This cover closes the tail of a camera drone and carries its satellite module; measure heights from the guard's deck, with y toward the tail. It fits over a block 21 mm wide, to which an M2 button screw with a 3.5 mm head fastens it on each side at y 65, height 10.2, and a battery plug of 10.2 × 5.2 comes up through it at (0, 64.3) to height 14.5. The module, 13.4 × 12.6 with a 12 × 10.5 aerial patch on top, is glued in at (0, 78), height 11.6, and needs open sky; a radio aerial 1.9 mm thick crosses underneath at y 73.7, height 1, and sticks out on both sides. The craft lands on hard floors and meets walls, and 6,000 are made a year.

The patch needs a clear view upward and the plug a clear way in, so the top has two openings. The one for the plug is 10.5 × 5.5 in a shallow recess, with the top level with the plug at 14.5. Behind it the roof slopes down at 17.8°, and the module is glued under that slope with its patch in a 12.4 × 10.8 window, so no plastic covers it.

I mould it in PA6 with a 1.2 wall, which gives in a knock and lets radio through. The sides narrow toward the rear. The front is open, and so is the underside, so the cover drops over the block from above.

The lower edge has a notch 2 high, and 2.2 wide at its top, at y 73.7, which passes the cross aerial without pinching it. Each side screw has a 2.2 hole and a 4.2 spot face, so its head sits square on the sloping wall; a slide from each side forms them.

The model, in CadQuery:

```python
"""Tail cover."""

from itertools import combinations

import cadquery as cq

M2_CLEAR = 2.2
TAIL_WALL = 1.2
TAIL = [(9.5, 60.5, 14.5), (9.5, 68.8, 14.5), (6.8, 85, 9.3), (11.8, 60.5, 12.7), (11.8, 69.1, 12.7), (9.8, 84, 7.6), (7, 86.8, 7.3), (12.1, 60.5, -3), (12.1, 69.3, -3), (10.1, 84.2, -3), (7.2, 87.1, -3)]
TAIL_SKIRT = [(59, 0.2), (72.4, 0.2), (72.6, 2.2), (74.8, 2.2), (75, 0.2), (76.5, 0.5), (78.5, 3.4), (88, 3.8)]  # lower edge, y and z
TAIL_SCREW_Y, TAIL_SCREW_Z, TAIL_SCREW_X, TAIL_SPOT_D = 65, 10.2, 11.5, 4.2
XT30 = (10.2, 5.2, 9.5)
XT30_Y = 64.3
XT30_RECESS = (14.4, 6.8, 0.4)
GPS_PATCH = (12, 10.5, 1.2)
GPS_Y = 78


def both(points):
    """Each point with its mirror image across the centre line."""
    return [(side * p[0], *p[1:]) for p in points for side in (1, -1)]


def hull_planes(corners):
    """A point and the outward normal for each face of the convex hull of corners."""
    points = [cq.Vector(*c) for c in corners]
    planes = {}
    for a, b, c in combinations(points, 3):
        normal = (b - a).cross(c - a)
        if normal.Length < 1e-6:
            continue
        normal = normal.normalized()
        for n in (normal, normal * -1):
            heights = [(p - a).dot(n) for p in points]
            if max(heights) < 1e-6:
                on_face = frozenset(i for i, h in enumerate(heights) if h > -1e-6)
                planes[on_face] = (a, n)
    return list(planes.values())


def faceted(corners, wall=0, open_to=None):
    """The convex block round corners; with a wall, the room inside it, which runs out through the face that looks along open_to."""
    room = cq.Workplane("XY").box(400, 400, 400)
    for point, normal in hull_planes(corners):
        depth = -1 if open_to and normal.dot(cq.Vector(*open_to)) > 0.999 else wall
        plane = cq.Plane(origin=point - normal * depth, normal=normal)
        room = room.cut(cq.Workplane(plane).rect(1000, 1000).extrude(1000))
    return room


def rounded(width, height, radius):
    return cq.Sketch().rect(width, height).vertices().fillet(radius)


def pocket(width, height, radius, y):
    return (
        cq.Workplane("XY", origin=(0, y, 6))
        .placeSketch(rounded(width, height, radius))
        .extrude(10)
    )


def plug_recess():
    return (
        cq.Workplane("XY", origin=(0, XT30_Y, TAIL[0][2] - XT30_RECESS[2]))
        .placeSketch(rounded(*XT30_RECESS[:2], 1))
        .extrude(1, taper=-10)
    )


cover = faceted(both(TAIL)).cut(faceted(both(TAIL), TAIL_WALL, (0, -1, 0)))
cover = cover.cut(
    cq.Workplane("YZ")
    .polyline(TAIL_SKIRT + [(88, -5), (59, -5)])
    .close()
    .extrude(20, both=True)
)

cover = (
    cover
    .cut(pocket(XT30[0] + 0.3, XT30[1] + 0.3, 0.8, XT30_Y))
    .cut(pocket(GPS_PATCH[0] + 0.4, GPS_PATCH[1] + 0.3, 0.5, GPS_Y - 0.2))
    .cut(pocket(GPS_PATCH[0] + 2.2, 5, 0.8, GPS_Y - 0.2))
)

cover = cover.cut(
    cq.Workplane("YZ", origin=(0, TAIL_SCREW_Y, TAIL_SCREW_Z))
    .circle(M2_CLEAR / 2)
    .extrude(15, both=True)
)
for side in (1, -1):
    cover = cover.cut(
        cq.Workplane("YZ", origin=(side * TAIL_SCREW_X, TAIL_SCREW_Y, TAIL_SCREW_Z))
        .circle(TAIL_SPOT_D / 2)
        .extrude(side)
    )

result = cover.cut(plug_recess())
```
